In the aluminium front flange of a servo motor, this sleeve forms the seat in which the front ball bearing slides as the motor warms. The flange offers an 85 mm bore, 24 mm deep from its front edge, which then narrows to 68 mm. From that edge, the bearing's outer ring (80 mm across, 18 mm wide) starts at 2 mm, and a wave washer of 71 x 79 mm, 2 mm high when fitted, sits behind it and pushes it forward with 180 N. The bearing brings up to 1,960 N across and moves about 0.25 mm lengthwise, at up to 125 °C. Yearly need: 2,000.

A ring that slides under load would wear bare aluminium, so the seat is C45 steel. A plain round part with one lip is turned from tube.

The outside is 85.12 mm, or 0.12 mm tight in the flange. Up to 125 °C the aluminium outgrows the steel by about 0.1 mm, so a little grip remains. H7/u6 also lets through pairs that are only 0.09 mm tight, and these would have none left when hot, so each sleeve must be turned 0.12 mm over its own flange's measured bore. A slim taper on the rear edge leads the sleeve in.

The seat is 80.02 mm, which lets the bearing slide. Shrinking closes the bore by up to 0.1 mm, so this size is cut after the sleeve is in the flange. At the rear a lip 2 mm thick, open to 68 mm, backs the whole width of the wave washer. The wall is 2.55 mm, and the load presses on it with only 1,960 / (80 x 18) = 1.4 MPa.

The part in OpenSCAD (millimetres):

```openscad
// Bearing sleeve. The steel seat in which the front bearing floats.
//
// z = 0 is the motor's mounting face, 3.97 mm ahead of the sleeve's front edge; +z points to the rear.

$fn = 256;

LEAD_IN = 0.5;
PILOT_HIGH = 3.73;
HUB_STEP = 0.3;
SEAL_SEAT_DEEP = 8;
WASHER_SEAT_BORE = 68;
SEAT_PLAY = 0.02;  // bearing seats H7
SLEEVE_D = 85;
SLEEVE_SHRINK = 0.12;  // over the flange's measured bore
SLEEVE_LIP = 2;
HUB_FACE = -PILOT_HIGH - HUB_STEP;
SEAL_FLOOR = HUB_FACE + SEAL_SEAT_DEEP;
// 6208-2Z
FRONT_BEARING_OUTSIDE = 80;
FRONT_BEARING_WIDE = 18;
FRONT_BEARING_AT = 6;
WAVE_FITTED = 2;  // 3.5 free, so it presses with 180 N
FRONT_SHOULDER_AT = FRONT_BEARING_AT + FRONT_BEARING_WIDE;
WASHER_SEAT_AT = FRONT_SHOULDER_AT + WAVE_FITTED;
SLEEVE_END = WASHER_SEAT_AT + SLEEVE_LIP;


// Corners (radius, z): its outside from the front, then the wave washer's lip
// and the bearing's seat (H7) from the rear.
module sleeve_section() {
    outer = (SLEEVE_D + SLEEVE_SHRINK) / 2;
    seat = (FRONT_BEARING_OUTSIDE + SEAT_PLAY) / 2;
    throat = WASHER_SEAT_BORE / 2;
    polygon([
        [outer, SEAL_FLOOR],
        [outer, SLEEVE_END - 1.5],
        [outer - LEAD_IN, SLEEVE_END],
        [throat, SLEEVE_END],
        [throat, WASHER_SEAT_AT],
        [seat, WASHER_SEAT_AT],
        [seat, SEAL_FLOOR + LEAD_IN],
        [seat + LEAD_IN, SEAL_FLOOR]
    ]);
}


module sleeve() {
    rotate_extrude() sleeve_section();
}

sleeve();
```
